- Middle tray of three, 2,801 mm apart, guiding a gantry's cable chain; the cables enter here.
- Chain: 200 mm wide; two runs lie stacked, their top 115 mm above the floor. Load about 8 kg/m.
- Datum: tray centre, (across, along) in mm.
- Support brackets: M6 threads at ±50 across, at 0 and ±1,100 along.
- Chain's fixed end: M6 at ±40, 242.5. Cable clamp: M6 at ±35, 320.
- Seven cables and an air hose, 150 mm across in all, rise at 450 and bend toward the clamp. A rubber strip, 3 mm thick, lines the edge of their opening.
- Glide bars along both walls: M6 at ±92, at 357.5, 757.5, 1,157.5 and 1,340.5.
- Coolant mist, indoors. 30 a year.

A long open trough with many holes is a job for laser-cut DC01 sheet with both walls bent up, powder coated. It is 2,800 mm long, which leaves 1 mm to the next tray.

Outside width is 210 mm in 2.28 mm sheet, so the chain has 205.4 mm: enough to run freely, too little to wander. The 145 mm walls stand above both runs. They also make the tray stiff: over 1,100 mm between brackets, chain and tray together stress it by only about 1 N/mm².

The cable opening is 158 × 90 mm, centred at 425. Its edge strip leaves 152 × 84 mm, just wide enough for the cables, and keeps them off the cut sheet. Inside the strip, the opening reaches 67 mm from the rising cables toward the clamp, where they bend.

The glide-bar holes lie close to the bends, so they are drilled after bending to keep their place. All screw holes are 7 mm for M6. One wall has a row of twenty slots.

CAD program (build123d, mm):

```python
"""Feed tray."""

import math
from collections import namedtuple
from build123d import *

UP = (0, 0, 1)
FRONT = (-1, 0, 0)
FAR = (0, 1, 0)
NEAR = (0, -1, 0)
BOTH = (-1, 1)
PITCH = {3: 0.5, 4: 0.7, 5: 0.8, 6: 1, 8: 1.25, 10: 1.5, 12: 1.75, 16: 1.5, 20: 2.5, 24: 1.5}  # M16 and M24 are fine threads
CLEAR = {3: 3.4, 4: 4.5, 5: 5.5, 6: 6.6, 8: 9, 10: 11, 12: 13.5, 20: 22}


def grid(xs, ys):
    return [(x, y) for x in xs for y in ys]


def row(count, pitch, middle=0):
    return [middle + pitch * (k - (count - 1) / 2) for k in range(count)]


CABLE_WAY, CABLE_WAY_Y = (158, 90), -25  # the cable opening, and its place along the machine, where this tray's centre is at -450
BEAM_TOP = 3000
CARRIAGE_Y = 1650
TRAY_X, TRAY_Z, TRAY_W, TRAY_H, TRAY_L, TRAY_T = -60, BEAM_TOP + 25, 210, 145, 2800, 2.28  # a guide trough, 5 wider inside than the chain
TRAYS_Y, TRAY_SUPPORTS, TRAY_SCREWS = row(3, TRAY_L + 1, -450), row(3, 1100), (-50, 50)
GLIDE_X = 92
GLIDE_Y = row(4, 983, 1782)
GLIDE_SCREWS = (-400, 0, 400)
Chain = namedtuple("Chain", "name pitch height width bends links closing plane loop end")
CHAIN_GAP = 1
CHAIN_SCREWS = (-40, 40)
HUMP_R, BACK_R, RUN_SPACING = 304, 1560, 58  # the hump is a rolling loop that stands on the links' stops; the run comes down from it on their back stops
TOW_Y, TOW_RISE = 750, 300  # the chain's moving end is raised, and lies this far ahead of the carriage's middle
FIXED_END_Y = -275


def gliding_loop(reach):
    """Arcs (radius, turn) and straights (length, 0) from the lower run to the moving end, which lies reach behind the loop's middle."""
    both, fall = HUMP_R + BACK_R, 2 * HUMP_R - TOW_RISE
    down, up = [math.acos(1 - (z - RUN_SPACING) / both) for z in (2 * HUMP_R, TOW_RISE)]
    glide = reach - both * (math.sin(down) + math.sin(up))
    if glide < 0:  # the upper run hangs clear of the lower
        swing, tilt = math.asin(math.hypot(fall, reach) / (2 * both)), math.atan2(fall, reach)
        down, up, glide = swing + tilt, swing - tilt, 0
    down, up = math.degrees(down), math.degrees(up)
    return [(HUMP_R, 180 + down), (BACK_R, -down), (glide, 0), (BACK_R, -up), (HUMP_R, up)]


TRAVEL_CHAIN = Chain("travel chain", 135, 56, 200, (-5, 26), 45, 0, Plane((TRAY_X, FIXED_END_Y, TRAY_Z + TRAY_T + 28 + CHAIN_GAP), NEAR, FRONT), gliding_loop, FIXED_END_Y - CARRIAGE_Y - TOW_Y)
Clamp = namedtuple("Clamp", "length stand cap lanes screw screws tapped")  # a lane is a cable's place and diameter
FEEDERS = {"travel motor": (-68, 14), "lift motor": (-49, 14), "brake": (-21, 8), "earth": (-7, 7), "air": (8, 8), "travel encoder": (23, 9), "lift encoder": (51, 9), "trunk": (68, 10)}
CHAIN_CLAMP = Clamp(164, TRAVEL_CHAIN.height / 2 + CHAIN_GAP, 16, list(FEEDERS.values()), 6, (-35, 35), True)
TRAY_CLAMP_Y = -130
Bore = namedtuple("Bore", "kind d depth at along")  # kind: drill, ream, tap, sink (d is the screw's) or flat (a counterbore)
Fold = namedtuple("Fold", "line t r")  # a bent sheet's middle line, thickness and inside radius


def tap_drill(d):
    return round(d - PITCH[d] + 0.01, 1)


def pilot_drill(bore):
    return {"tap": tap_drill, "sink": CLEAR.get, "ream": lambda d: round(d) - (0.2 if d < 13 else 0.5)}.get(bore.kind, float)(bore.d)


def drill_depth(bore):
    return bore.depth + {"tap": 3 * PITCH.get(bore.d, 0), "ream": 2}.get(bore.kind, 0)


def drill(holes):
    """Cuts the holes in the part that is being built."""
    cutters = []
    for h in holes:
        r = pilot_drill(h) / 2
        wall = {"tap": [(h.d / 2, 0), (h.d / 2, h.depth), (r, h.depth)], "sink": [(1.125 * h.d, 0), (r, 1.125 * h.d - r)]}.get("tap" if h.kind == "ream" else h.kind, [(r, 0)])
        tip = drill_depth(h) + (0 if h.kind == "flat" else 0.6 * r)
        half = Face(Wire.make_polygon([(x, 0, z) for x, z in [(0, -1), (wall[0][0], -1), *wall, (r, drill_depth(h)), (0, tip)]]))
        cutters.append(Plane(h.at, z_dir=h.along) * Solid.revolve(half, 360, Axis.Z))
    add(cutters, mode=Mode.SUBTRACT)


def outline(points):
    """A sketch through corners (x, y) or (x, y, radius)."""
    if sum(a[0] * b[1] - a[1] * b[0] for a, b in zip(points, [*points[1:], points[0]])) < 0:
        points = points[::-1]
    with BuildSketch() as s:
        Polygon(*[p[:2] for p in points], align=None)
        for r in sorted({p[2] for p in points if len(p) > 2}):
            fillet([v for v in s.vertices() if any(p[2:] == (r,) and math.dist(p[:2], (v.X, v.Y)) < 1e-4 for p in points)], r)
    return s.sketch


def bent_section(fold):
    ways = [(Vector(b) - Vector(a)).normalized() for a, b in zip(fold.line, fold.line[1:])]
    sides = {-1: [], 1: []}
    for p, a, b in zip(fold.line, [ways[0], *ways], [*ways, ways[-1]]):
        for side in BOTH:
            q, turn = Vector(p) + Vector(UP).cross(a + b) * (side * fold.t / 2 / (1 + a.dot(b))), a.cross(b).Z
            sides[side].append((q.X, q.Y, fold.r + fold.t * (side * turn < 0)) if abs(turn) > 1e-6 else (q.X, q.Y))
    return outline(sides[-1] + sides[1][::-1])


TRAY_FOLD = Fold([(s * (TRAY_W - TRAY_T) / 2, y) for s, y in ((-1, TRAY_H), (-1, TRAY_T / 2), (1, TRAY_T / 2), (1, TRAY_H))], TRAY_T, 3)


def tray_bores(k):
    """For the glide bars; they lie close to the walls, and are drilled after bending."""
    along = [g + s - TRAYS_Y[k] for g in GLIDE_Y for s in GLIDE_SCREWS]
    return [Bore("drill", 7, TRAY_T + 1, (s * GLIDE_X, 0, z), FAR) for s in BOTH for z in along if abs(z) < TRAY_L / 2]


def tray(k, anchor=()):
    """It runs along z, with its floor's underside at y = 0; its slotted wall is on the -x side."""
    screws = grid(TRAY_SCREWS, TRAY_SUPPORTS) + list(anchor)
    with BuildPart() as p:
        extrude(bent_section(TRAY_FOLD), TRAY_L / 2, both=True)
        with BuildSketch(Plane.XZ), Locations(*screws):
            Circle(3.5)
        extrude(amount=-TRAY_T, mode=Mode.SUBTRACT)
        with BuildSketch(Plane.YZ), Locations(*grid((TRAY_H / 2,), row(20, 140))):
            SlotOverall(40, 14, rotation=90)
        extrude(amount=-TRAY_W, mode=Mode.SUBTRACT)
        drill(tray_bores(k))
    return p.part


TRAY_ANCHOR = grid(CHAIN_SCREWS, (FIXED_END_Y + TRAVEL_CHAIN.pitch / 2 - TRAYS_Y[1],)) + grid(CHAIN_CLAMP.screws, (TRAY_CLAMP_Y - TRAYS_Y[1],))

with BuildPart() as p:
    add(tray(1, TRAY_ANCHOR))
    with BuildSketch(Plane.XZ), Locations((0, CABLE_WAY_Y - TRAYS_Y[1])):
        RectangleRounded(*CABLE_WAY, 12)
    extrude(amount=-TRAY_T, mode=Mode.SUBTRACT)

result = p.part
```
